A sprue-picking robot on a moulding press is turned aside by hand for mould changes. A nut under its column clamps the swivel, and this lever turns the nut.

- The nut has M10 threads, 13.5 mm deep, entering radially from flats 27 mm from the swivel axis.
- The lever passes through a window 18 mm high, centred on the thread, in a wall whose outside lies up to 48 mm from the axis.
- A hand pull of 150 N, 15 mm from the free end, must give the nut at least 20 N m.
- It must come out by hand, because the setter moves it to whichever thread suits.
- Indoor use, with oil and dust.
- 400 a year.

To give 20 N m, a 150 N pull must act 133 mm from the axis. The flat is already 27 mm out and the hand sits 15 mm from the end, so the lever needs at least 122 mm. I make it 135 mm, which gives 22 N m.

The body is 14 mm round bar, which leaves 2 mm above and below in the window. One end is turned down to an M10 stud 11 mm long, so the shoulder seats before the stud reaches the bottom of the thread. A relief 8 mm in diameter and 2.5 mm wide lets the shoulder pull up flat.

That relief is the weakest section. If it takes all the bending, 150 N × 122.5 mm on 50 mm³ is about 365 MPa. Mild steel would yield, so the bar is 42CrMo4, bought quenched and tempered, with a yield point above 650 MPa. Turning the stud and a 2 mm chamfer on the free end is all the work left. Zinc keeps off rust.

CAD program (OpenSCAD, mm):

```openscad
// Swivel lever. Z runs outward along it from the shoulder, which seats on the nut's flat, 27 mm from the swivel axis.

$fn = 96;

LEVER_D = 14;
LEVER_L = 135;
LEVER_STUD = 11;

module lever() {
    r = LEVER_D / 2;
    end = -LEVER_STUD;

    // The half section (radius, z) of a round piece.
    rotate_extrude()
        polygon([
            [0, end],
            [4.1, end],
            [5, end + 0.9],
            [5, -2.5],
            [4, -2.5],
            [4, 0],
            [r, 0],
            [r, LEVER_L - 2],
            [r - 2, LEVER_L],
            [0, LEVER_L]
        ]);
}

lever();
```
